Two identical gears stand between motor and output in each of a floor robot's two wheel gearboxes, so four a robot and 200,000 a year. Each turns freely on a fixed 2 mm steel pin, between bosses 9.4 mm apart, and reduces 47 to 12. Teeth are module 0.6, 20°, with all axes 17.7 mm apart; driving pinions have 12 teeth shifted by +0.35, driven gears 47 teeth shifted by −0.35. Measured from 0.2 mm above the lower boss, the driving pinion covers 0 to 3.5 mm at least. The driven gear lies at 4.5 to 8.0 in one place and at 4.1 to 8.2 in the other. There the tooth force is 13 N in steady running and 50 N at a stalled wheel. The faster gear turns at about 1,300 rpm, in grease.

Both places are served by one shape: a 47-tooth wheel 3.5 mm wide and a 12-tooth pinion 5.5 mm long, which covers either driven gear. It is 9 mm long overall, with 0.4 of end play.

Acetal slides well on a steel pin, so the gear needs no bush; the bore is 2.15 mm. Moulding forms both sets of teeth in one shot. The big wheel's web is dished by 0.8 mm from each side to 1.9, to keep the section even.

The pinion's teeth are weakest just above the root, 1.27 mm below the tip, where they are 1.04 thick. In steady running, a load at one tip gives 6 × 13 × 1.27 / (4.1 × 1.04²) = 22 MPa. At a stall it would be about 86 MPa, above acetal's yield of some 65, unless a second tooth shares the load. Keeping stalls short is no guard, as an overloaded tooth bends at the first one. This tooth therefore needs a test at 50 N; if it bends, a lower limit on the motor's current must bring the stall force down to 30 N, which gives 52 MPa.

Acetal cracks from sharp corners, so both sets of teeth have a root radius of 0.2 mm. With sharp corners the pinion's teeth would be only 0.98 thick at the root and 1.35 high, which gives 27 MPa in steady running and 103 at a stall, before the notch is counted. The mating tips stay 0.15 mm off the root and clear the radius. The sums still leave out the milder notch that remains there.

The model, in FreeCAD:

```python
"""Cluster gear."""

import FreeCAD as App
import Part
from FreeCAD import Vector
from math import acos, cos, degrees, hypot, pi, radians, sin, tan

MODULE, PINION_TEETH, GEAR_TEETH, SHIFT, BACKLASH = 0.6, 12, 47, 0.35, 0.1
GEAR_FACE = 3.5
CLUSTER_LENGTH = 9
ROOT_RADIUS = 0.2


def polar(r, angle):
    return Vector(r * cos(radians(angle)), r * sin(radians(angle)), 0)


def seats(points, d, mouth, floor):
    """Bores along z with a lead-in at their mouth."""
    lead = 0.3 if floor > mouth else -0.3
    profile = [(0, mouth), (d / 2 + abs(lead), mouth), (d / 2, mouth + lead), (d / 2, floor), (0, floor)]
    return [ring(profile, at) for at in points]


def ring(profile, at=(0, 0)):
    """The profile of (radius, z) points revolved about an upright axis."""
    points = [Vector(r, 0, z) for r, z in profile]
    face = Part.Face(Part.makePolygon(points + points[:1]))
    return face.revolve(Vector(0, 0, 0), Vector(0, 0, 1), 360).translated(Vector(at[0], at[1], 0))


def gear_sketch(teeth, shift=0.0):
    """Teeth of 20 degrees, the first one on +x. Each flank is an arc through three points, within 0.03 mm of the involute; the mould needs the true involute."""
    pitch_r = MODULE * teeth / 2
    base, tip, root = pitch_r * cos(radians(20)), pitch_r + MODULE * (1 + shift), pitch_r - MODULE * (1.25 - shift)
    involute = lambda r: tan(acos(base / r)) - acos(base / r)
    half = lambda r: degrees((MODULE * (pi / 2 + 2 * shift * tan(radians(20))) - BACKLASH / 2) / (2 * pitch_r) + involute(pitch_r) - involute(max(r, base)))
    edges, radii = [], (root, pitch_r, tip)
    for a in (360 * k / teeth for k in range(teeth)):
        edges.append(Part.Arc(*[polar(r, a - half(r)) for r in radii]).toShape())
        edges.append(Part.makeLine(polar(tip, a - half(tip)), polar(tip, a + half(tip))))
        edges.append(Part.Arc(*[polar(r, a + half(r)) for r in radii[::-1]]).toShape())
        edges.append(Part.makeLine(polar(root, a + half(root)), polar(root, a + 360 / teeth - half(root))))
    return Part.Face(Part.Wire(edges))


def toothed(teeth, shift, start, end):
    pitch_r = MODULE * teeth / 2
    blank = gear_sketch(teeth, shift).translated(Vector(0, 0, start)).extrude(Vector(0, 0, end - start))
    roots = [
        e for e in blank.Edges
        if e.BoundBox.ZLength > (end - start) / 2 and hypot(e.CenterOfMass.x, e.CenterOfMass.y) < pitch_r
    ]
    return blank.makeFillet(ROOT_RADIUS, roots)  # acetal cracks from sharp corners


def dish(teeth, hub_d, z0, z1):
    """Thins a gear's web from both sides."""
    inner, outer = hub_d / 2, MODULE * (teeth / 2 - 1.6) - 1.7
    return [
        ring([(inner, face), (outer, face), (outer - 0.2, face + way * 0.8), (inner + 0.2, face + way * 0.8)])
        for face, way in ((z0, 1), (z1, -1))
    ]


gear = toothed(GEAR_TEETH, -SHIFT, 0, GEAR_FACE)
gear = gear.fuse(toothed(PINION_TEETH, SHIFT, GEAR_FACE, CLUSTER_LENGTH)).removeSplitter()
for tool in dish(GEAR_TEETH, 10, 0, GEAR_FACE) + seats([(0, 0)], 2.15, CLUSTER_LENGTH, 0):
    gear = gear.cut(tool)

result = gear.removeSplitter()
Part.show(result)
```
